- A length of screw blade on an auger that drags sludge and gravel toward the middle of its hood. On this side the helix must be left-handed.
- Tube: 304, 60 mm outside. Blades cover it from 66 to 326 mm from the middle, four equal lengths end to end.
- Hood: 120 mm inner radius round the tube's axis. A bar along its lip comes in to 117 mm, and the grille at its rear, which reaches 118 mm to each side of the middle, to 112 mm. Gravel must be able to pass between blade and hood without wedging at once.
- Speed up to 200 rpm, either way; torque up to 300 N m at a jam.
- The sludge to be moved on this side: at least 30 m³/h at full speed.
- Crews clear rope from it by hand.
- 240 a year, in sandy fresh water.

Four lengths over 260 mm make each one 65 mm long. With half a turn apiece the pitch is 130 mm, and a half turn can be pressed from one flat ring sector. A full turn would need a deeper press and a blank of 337 degrees, almost a whole ring.

At 190 mm across, the blade leaves 25 mm to the hood, 22 mm to the lip bar and 17 mm to the grille, where gravel will wedge first. One turn sweeps 3.3 L, so 200 rpm moves up to 40 m³/h.

The blank is laser-cut from 6 mm 304 and welded to the tube after pressing. Its inner edge is 60.2 mm across when formed, 0.1 mm off the tube all round. It stops just short of half a turn, so neighbours don't overlap. Tumbling takes the sharp edges off for the crew's hands.

A jam can put 300 / 0.095 = 3.2 kN round the axis at the rim. A stone that wedges sideways may still bend the blade, and then one half turn is cut out and replaced.

The part in CadQuery (millimetres):

```python
"""Left flight. Z runs along the tube's axis, away from the tube's middle; z = 0 is where this length starts."""

import math
import cadquery as cq

SIDES = (-1, 1)  # the blade's two faces
AUGER_TUBE_D = 60
FLIGHT_D = 190
FLIGHT_PITCH = 130
FLIGHT_T = 6


def flight_rise(r):
    """Half the thickness of a flight, measured along the axis at radius r."""
    return FLIGHT_T / 2 * math.hypot(1, FLIGHT_PITCH / (2 * math.pi * r))


def helical(section, left, turns, start=0):
    """Sweeps a section in the XZ plane along the flights' helix."""
    way = -1 if left else 1
    path = cq.Wire.makeHelix(FLIGHT_PITCH, FLIGHT_PITCH * turns, FLIGHT_D / 2, lefthand=left)
    return (
        section.sweep(path, isFrenet=True)
        .rotate((0, 0, 0), (0, 0, 1), way * 360 * start)
        .translate((0, 0, FLIGHT_PITCH * start))
    )


left = True

inner, outer = AUGER_TUBE_D / 2 + 0.1, FLIGHT_D / 2
radii = [inner + (outer - inner) * f for f in (0, 0.15, 0.35, 0.65, 1)]
lower, upper = [[(r, s * flight_rise(r)) for r in radii] for s in SIDES]
section = (
    cq.Workplane("XZ")
    .spline(lower)
    .lineTo(*upper[-1])
    .spline(upper[::-1])
    .close()
)

result = helical(section, left, 0.498, 0.001)
```
